- Rear cover of a field robot's body. It lets out the air that two 120 mm fans blow in at the front, and carries the rear controls.
- Datum: centre line, positive to the machine's left, and height above the wall's lower edge line.
- Opening: 587 between the side panels; the lid's underside is at 291.5.
- Frame threads, M6: x -220, 0 and 220, at heights 12 and 275.
- Stop button, 22 mm: (215, 218). Charging socket, 22 mm: (-135, 218).
- Cable glands, M16: (±60, 203). Brake release handles, M16: (±225, 115), each 56 wide when turned level.
- Hitch plates and the tubes bolted to them stand 10 behind the wall's outer face, at x ±134 to ±170 and up to height 157.
- Rain from above, mud and spray from behind. Air should leave low down.
- 20 a year.

Air has to get out where water is thrown at the wall, so plain holes won't do. I use hooded louvres that open downward: four columns of five, each 76 long, 14 wide and 6 high. They fill the low middle of the wall, and their outer ends at x ±188 stay clear of the turned handles, which reach in to 197. The hoods stand out 6, which leaves 4 to the hitch plates.

At 20 a year a dedicated press tool can't pay. A turret press forms each louvre with one stock-type tool and punches the holes in the same clamping. Aluminium 5052 at 1.5 mm forms well and resists the wet; it is powder coated.

The blank is 586 x 291, which leaves 0.5 mm to each side panel and to the lid. Six 6.6 mm holes meet the frame's threads. The controls get 22.3 mm holes, and the glands and handles 16.3.

The model, in FreeCAD:

```python
"""Rear wall. Carries a stop button, the charging socket, cable glands and the brakes' handles, and lets the fans' air out through louvres.
The wall's lower edge lies at z = 497, so heights in the brief are z - 497; the outer face is y = 0, and +y looks backward."""

import FreeCAD as App
import Part
from FreeCAD import Vector

SIDES = (1, -1)
TUBE = 30
HALF = TUBE / 2
CLEAR = {3: 3.4, 4: 4.5, 5: 5.5, 6: 6.6, 8: 9, 10: 11, 12: 13.5}  # clearance holes, ISO 273
BODY_X = 295
SILL = 497
LID = 790
SKIN = 1.5
LOUVRE = (76, 14, 6)
LOUVRE_PITCH = 27.5
WALL_LOUVRES, WALL_LOUVRE_LOW, WALL_LOUVRE_ROWS = [100 * k - 150 for k in range(4)], 534, 5
WALL_SCREWS = (-220, 0, 220)
STOP_AT = (215, 715)
STOP_HOLE = 22.3
WALL_GLAND = (60, 700)
CHARGE_AT = (-135, 715)
RELEASE_AT = (225, 612)
FLOOR, NUT_HEAD = 2, 1.5
DECK = SILL + FLOOR
BASE = 20  # height of the frame's lowest tube, which takes the lower screws
BASE_Z = DECK + BASE / 2
HOOP_Z = LID - SKIN - NUT_HEAD - HALF


def outline(corners):
    """A face through corners (x, y, z)."""
    points = [Vector(*c) for c in corners]
    return Part.Face(Part.makePolygon(points + points[:1]))


def holes(d, spots):
    """Cutters for round holes through the wall at spots (x, z)."""
    return [Part.makeCylinder(d / 2, 3 * SKIN, Vector(x, -2 * SKIN, z), Vector(0, 1, 0)) for x, z in spots]


def louvre_hood():
    """Of one louvre, open toward -y."""
    long, wide, high = LOUVRE
    wedge = outline([(-long / 2, -wide / 2, 0), (-long / 2, wide / 2, 0), (-long / 2, -wide / 2, high)]).extrude(Vector(long, 0, 0))
    ends = outline([(-long / 2, -wide, 0), (long / 2, -wide, 0), (long / 2 - high, -wide, high), (high - long / 2, -wide, high)]).extrude(Vector(0, 2 * wide, 0))
    return wedge.common(ends).Solids[0]


louvres = True

hood = louvre_hood()
width = 2 * (BODY_X - SKIN) - 1
wall = Part.makeBox(width, SKIN, LID - SKIN - 0.5 - SILL, Vector(-width / 2, -SKIN, SILL))
cutters = holes(CLEAR[6], [(x, z) for x in WALL_SCREWS for z in (BASE_Z, HOOP_Z)])
cutters += holes(STOP_HOLE, [STOP_AT, CHARGE_AT])
cutters += holes(16.3, [(s * x, z) for x, z in (WALL_GLAND, RELEASE_AT) for s in SIDES])  # glands and handles M16
wall = wall.cut(cutters)
if louvres:
    turn = App.Rotation(Vector(0, 1, 1), 180)  # the hood's height along +y, its opening down
    spots = [(x, WALL_LOUVRE_LOW + k * LOUVRE_PITCH) for x in WALL_LOUVRES for k in range(WALL_LOUVRE_ROWS)]
    outer, inner = [
        [hood.transformed(App.Placement(Vector(x, -inward, z), turn).toMatrix()) for x, z in spots]
        for inward in (0, SKIN)
    ]
    wall = wall.fuse(outer).removeSplitter()
    wall = wall.cut(inner).removeSplitter()

result = wall
Part.show(result)
```
